- Carries the shaft seal at the front of a robot's wrist. It must come off by hand to reach the seal and the screws behind it.
- Datum: the floor of the ring-shaped socket that receives it; distances run forward.
- Socket: 88.8 mm bore from 0 to 3 mm, a cone to 90 mm at 4.6 mm, then 90 mm up to its mouth at 9 mm.
- Three M3 set screws point inward at 6.4 mm, at 0°, 100° and 260°.
- A 72 mm shaft turns inside at up to 705°/s. A tool flange of the same diameter begins at 15.5 mm.
- Seal: 72 × 82 × 7 mm, pressed in from behind.
- The joint with the socket must be watertight (IP67), using 1.5 mm O-ring cord.
- A zero mark must show from the front.
- Wet with coolant; 1,000 a year.

Little wall is left between an 82 mm seal and an 88.8 mm socket. With an O-ring groove of 86.5 mm cut from outside, 2.25 mm remains over the pressed-in seal. I choose C45 steel so that this thin wall stays round and the set screws don't chew their seats. It is turned from tube and blackened.

The outside follows the socket: 88.72 mm at the rear, then a cone to 89.92 mm. The groove squeezes the cord by about 23 % on the socket's land. Three dimples, 3.2 mm wide, take the set screws, so the ring can neither creep out nor turn. With the screws loosened, only the O-ring and the seal's lip hold it.

It is 15 mm long and so ends 0.5 mm behind the tool flange. The front bore of 73.5 mm leaves 0.75 mm round the shaft and shields the seal from chips. The outer front edge slopes down to 84 mm, and a 4 mm notch in the face marks zero.

The part in CadQuery (millimetres):

```python
"""Output ring. z runs forward; the socket's floor, from which the brief counts, lies at z = 20.5."""

import math
import cadquery as cq

LEAD_IN = 0.5
NOTCH = 4
# strain wave reducer size 20
WAVE_20_BIG, WAVE_20_BIG_LENGTH, WAVE_20_SMALL = 90, 15, 72
SEAL_6 = (82, 7)
NOSE_RING, NOSE_RING_LENGTH, BLACK_RING_LENGTH = 96, 14.5, 6
RING_RECESS = 9
RING_LAND = (88.8, 3)
RING_LEAD = 1.6


def drill_point(d):
    return d / 2 / math.tan(math.radians(59))


RING_FRONT = WAVE_20_BIG_LENGTH + NOSE_RING_LENGTH
RING_FLOOR = RING_FRONT - RING_RECESS
BLACK_FRONT = RING_FRONT + BLACK_RING_LENGTH
LAND_END = RING_FLOOR + RING_LAND[1]

land = (RING_LAND[0] - 0.08) / 2
rim = (WAVE_20_BIG - 0.08) / 2
seat = SEAL_6[0] / 2
seat_end = RING_FLOOR + SEAL_6[1]
bore = (WAVE_20_SMALL + 1.5) / 2

# (radius, z) corners, up the outside and down the inside
BLACK_RING = [
    (land - 0.3, RING_FLOOR),
    (land, RING_FLOOR + 0.3),
    (land, LAND_END + 0.2),
    (rim, LAND_END + RING_LEAD),
    (rim, BLACK_FRONT - 2.8),
    (WAVE_20_BIG / 2 - 3, BLACK_FRONT),
    (bore + LEAD_IN, BLACK_FRONT),
    (bore, BLACK_FRONT - LEAD_IN),
    (bore, seat_end + LEAD_IN),
    (bore + LEAD_IN, seat_end),
    (seat, seat_end),
    (seat, RING_FLOOR + LEAD_IN),
    (seat + LEAD_IN, RING_FLOOR),
]
BLACK_GROOVE = (RING_LAND[0] - 2.3, RING_FLOOR + 0.9, RING_FLOOR + 2.9)

ring = cq.Workplane("XZ").polyline(BLACK_RING).close().revolve(360, (0, 0, 0), (0, 1, 0))

groove = (
    cq.Workplane("XY", origin=(0, 0, BLACK_GROOVE[1]))
    .circle(NOSE_RING / 2)
    .circle(BLACK_GROOVE[0] / 2)
    .extrude(BLACK_GROOVE[2] - BLACK_GROOVE[1])
)
ring = ring.cut(groove)

# dimples for the ring screws
top, d, depth = WAVE_20_BIG / 2, 3.2, 0.72
dimple = (
    cq.Workplane("XY")
    .polyline([(top, 0), (top, d / 2), (top - depth, d / 2), (top - depth - drill_point(d), 0)])
    .close()
    .revolve(360, (0, 0, 0), (1, 0, 0))
    .translate((0, 0, RING_FRONT - 2.6))
)
for a in (0, 100, 260):
    ring = ring.cut(dimple.rotate((0, 0, 0), (0, 0, 1), a))

# zero notch
start, end = WAVE_20_SMALL / 2 - 2, WAVE_20_BIG / 2
notch = (
    cq.Workplane("XY", origin=(0, 0, BLACK_FRONT))
    .center((start + end) / 2, 0)
    .slot2D(end - start + NOTCH, NOTCH)
    .extrude(-1)
)
ring = ring.cut(notch)

result = ring
```
